Six control units of a driverless truck, 4.3 kg together, are mounted on one panel against a flat steel wall. The drives and the converter shed part of their heat through their backs.

Positions in mm, right and up from the lower left wall screw:

- Wall screws, M6: (0, 0), (524, 0), (0, 242), (524, 242). Free wall beyond them: 18 mm.
- Each unit has two M5 x 10 screws through ears 4 mm thick:
  - traction drive (23, 185), (211, 185)
  - steering drive (23, 40), (141, 40)
  - safety controller (233, 190), (381, 190)
  - converter (238, 40), (376, 40)
  - contactor (418, 195), (506, 195)
  - fuse block (403, 35), (521, 35)
- Units must come off singly from the front, with the panel in place.
- Indoors, 5 to 40 °C; 300 a year.

Heat decides the material. An aluminium plate spreads it from the drives far better than steel and passes it to the wall behind, so the panel is flat and lies against the wall over its whole area.

It is cut from 8 mm 6061-T6, 550 x 270 mm, which leaves 13 to 14 mm round the wall screws. The thickness comes from the threads: an M5 x 10 screw reaches 6 mm past its ear, more than its own diameter, and still ends 2 mm short of the wall. So no nuts are needed behind, and any unit can be changed from the front.

The four wall holes are 6.6 mm clearance holes; the twelve others are tapped M5.

The model, in CadQuery:

```python
"""Control panel. x is measured from the truck's middle and z from the floor: the lower left wall screw is at x = -322, z = 580.
The back lies against the wall at y = 0; the units stand on the front, y = -8."""

import cadquery as cq

PANEL_X, PANEL_Z, PANEL_T = (-335, 215), (566, 836), 8
PANEL_SCREWS = [(x, z) for x in (-322, 202) for z in (580, 822)]
PANEL_UNITS = {"Traction drive": (-205, 765, 170, 110, 60), "Steering drive": (-240, 620, 100, 70, 45), "Safety controller": (-15, 770, 130, 100, 50),
               "Converter": (-15, 620, 120, 60, 40), "Contactor": (140, 775, 70, 80, 60), "Fuse block": (140, 615, 100, 50, 45)}
EAR = 9  # from a unit's side to its screw
CLEARANCE = {3: 3.4, 4: 4.5, 5: 5.5, 6: 6.6, 8: 9, 10: 11, 12: 13.5}
SIDES = (-1, 1)


def drill(spots, d):
    return cq.Workplane("XZ").pushPoints(spots).circle(d / 2).extrude(PANEL_T)


def ears(units):
    return [(x + side * (w / 2 + EAR), z) for x, z, w, _, _ in units.values() for side in SIDES]


panel = (
    cq.Workplane("XZ")
    .center(sum(PANEL_X) / 2, sum(PANEL_Z) / 2)
    .rect(PANEL_X[1] - PANEL_X[0], PANEL_Z[1] - PANEL_Z[0])
    .extrude(PANEL_T)
    .edges("|Y")
    .fillet(6)
    .cut(drill(PANEL_SCREWS, CLEARANCE[6]))
    .cut(drill(ears(PANEL_UNITS), 5))
)

result = panel
```
